The wearer of a lifting suit has a small control unit on the chest strap. Needed: its back, which joins the unit to the strap.

- Datum: middle of the unit, on the strap's face; x along the strap.
- Strap: sewn webbing, 25 mm wide.
- Cover: 60 × 32 mm outside with 8 mm corner radii, 56.6 × 28.6 inside with 4 mm radii, starting 1.5 mm above the strap. Two M3 screws enter from the front at (24.5, 10.5) and (−24.5, −10.5). The cover's own bosses end at height 8, and the screws reach down to 3.
- Inside the cover: a stop switch at (−14, 0) and a mode switch at (14, 0), both down to height 5. Cable and lamps enter through the upper edge.
- Use: the stop switch gets hard pushes, and the cover comes off for repairs.
- Sweat, dust. 100 a year, without tooling.

Sewing is the surest hold on webbing: it cannot slide or be lost. So the base is a thin plate with four 2 mm stitch holes at (±9, ±9), which keeps the thread 3.5 mm inside the strap's edges.

With no money for a mould it is printed in PA12, which also stands up to sweat. The plate is 58 × 30 mm and 1.5 thick, a millimetre inside the cover's outline along the sides and 0.38 mm at the corners, so no edge catches on clothing. Its corner radius is 5.5 mm, which laps the cover's rim by 0.37 mm there. Corners of 7 mm would be too round: the cover's inner corners would reach 0.25 mm past them, which leaves four slits for sweat and dust.

Two posts, 7 mm across, rise to height 8 and meet the cover's bosses. A push on the stop switch goes through them and the cover's rim into the plate. Each has a 4 mm hole for a metal M3 insert, since the cover will be opened again and threads cut in nylon would wear out. The holes end at the plate, so only the stitch holes pierce its back. Left open, these four 2 mm holes would let sweat creep in from the webbing along the thread, so they are filled with neutral-cure silicone once the base is sewn on. The stitches on the plate's inner face are coated with it too, or the thread would still carry sweat past the filling. The silicone cures for a day before the cover is fitted, as its vapour can foul the switches' contacts.

The model, in OpenSCAD:

```openscad
// Control base.

$fn = 96;

eps = 0.01;

remote_size = [58, 30];
remote_r = 5.5;
base_t = 1.5;
post_top = 8;
remote_bolts = [[24.5, 10.5], [-24.5, -10.5]];
remote_stitches = corners(9, 9);

function corners(x, y) = [for (s = [[1, 1], [-1, 1], [-1, -1], [1, -1]]) [s[0] * x, s[1] * y]];

module posts(spots, d, z0, z1) {
    for (p = spots)
        translate([p[0], p[1], z0])
            cylinder(d = d, h = z1 - z0);
}

difference() {
    union() {
        linear_extrude(base_t)
            offset(r = remote_r)  // laps the cover's rim at the corners too
                square([remote_size[0] - 2 * remote_r, remote_size[1] - 2 * remote_r], center = true);
        posts(remote_bolts, 7, base_t - eps, post_top);
    }
    posts(remote_bolts, 4, base_t, post_top + eps);
    posts(remote_stitches, 2, -eps, base_t + eps);  // filled with silicone after sewing
}
```
